Above 1,500 °C an air cylinder draws a thermocouple 150 mm out of a vacuum furnace. This part guides the thermocouple, seals it and carries the cylinder. Heights are from the furnace port's face.

- **Port:** 80 mm across, with an O-ring in its face and three M6 threads on a 64 mm circle, one of them 30° anticlockwise from the cylinder's side, seen from outside.
- **Thermocouple:** a 10 mm sheath on the port's axis, sealed by a 10 x 3 mm O-ring at the outer end.
- **Bracket:** a flat plate that lies on this part's top and keeps that O-ring in. Two M5 screws, 15 mm either side of the axis on a line square to the cylinder's direction, enter by 10 mm.
- **Cylinder:** it hangs from the bracket, 55 mm beside the axis, and reaches 238 mm down from this part's top. It must end at least 5 mm above the port's face. Its rear eye comes within 47 mm of the axis.
- **Load:** 295 N from the cylinder if the sheath jams.
- **Inside:** vacuum, or argon at up to 0.7 bar.

Nine a year are needed.

The cylinder sets the height. It hangs 238 mm down beside the gland, so a column 245 mm high keeps its end 7 mm above the port's face. The foot flange is 80 mm across, like the port, and passes the cylinder's rear eye with 7 mm to spare.

Because the cylinder pushes 55 mm off the axis, a jam tries to tilt the sheath. A close bore of 10.2 mm therefore guides it over 61 mm near the top: 295 N x 55 / 61 = 266 N at either end of the guide. A 20 mm guide would see 811 N. Below it the bore opens to 16 mm, so the long column needs no long close hole.

The O-ring sits in a pocket 15 mm wide and 4 mm deep. Between sheath and pocket the 3 mm cord has 2.5 mm, a squeeze of 17%. The bracket closes the pocket, so no inner groove has to be cut.

The gland is turned from 304, bored from both ends, then drilled and tapped. Stainless steel stays clean in vacuum without a coating inside.

CAD program (build123d, mm):

```python
"""Probe gland. The port's face lies at z = 35, and the cylinder hangs toward +x."""

from math import cos, radians, sin
from build123d import *

PORT_FACE = 35
PROBE_D = 10
PROBE_FLANGE = 80
PROBE_CIRCLE = 64
PROBE_COLUMN_D = 45
PROBE_TOP = 280
ROD_SEAL_SEAT = (15, 4)
PROBE_WAY = 16
PROBE_GUIDE_L = 65
CLEAR = {5: 5.5, 6: 6.6, 8: 9, 10: 11, 12: 13.5, 16: 17.5, 20: 22}
LOW = (Align.CENTER, Align.CENTER, Align.MIN)


def polar(r, angle):
    return r * cos(radians(angle)), r * sin(radians(angle))


def circle(d, count, start=0):
    return [polar(d / 2, start + 360 * k / count) for k in range(count)]


def boss(d, z0, z1, xy=(0, 0), mode=Mode.ADD):
    with Locations((*xy, min(z0, z1))):
        Cylinder(d / 2, abs(z1 - z0), align=LOW, mode=mode)


def bores(d, z0, z1, points=((0, 0),)):
    with Locations(*[(*p, min(z0, z1)) for p in points]):
        Cylinder(d / 2, abs(z1 - z0), align=LOW, mode=Mode.SUBTRACT)


PROBE_SCREWS = circle(PROBE_CIRCLE, 3, 30)
BRACKET_SCREWS = [(0, -15), (0, 15)]

with BuildPart() as piece:
    boss(PROBE_FLANGE, PORT_FACE, PORT_FACE + 12)
    boss(PROBE_COLUMN_D, PORT_FACE, PROBE_TOP)
    bores(PROBE_D + 0.2, PORT_FACE, PROBE_TOP)
    bores(PROBE_WAY, PORT_FACE, PROBE_TOP - PROBE_GUIDE_L)
    bores(ROD_SEAL_SEAT[0], PROBE_TOP - ROD_SEAL_SEAT[1], PROBE_TOP)
    bores(CLEAR[6], PORT_FACE, PORT_FACE + 12, PROBE_SCREWS)
    bores(5, PROBE_TOP - 15, PROBE_TOP, BRACKET_SCREWS)

result = piece.part
```
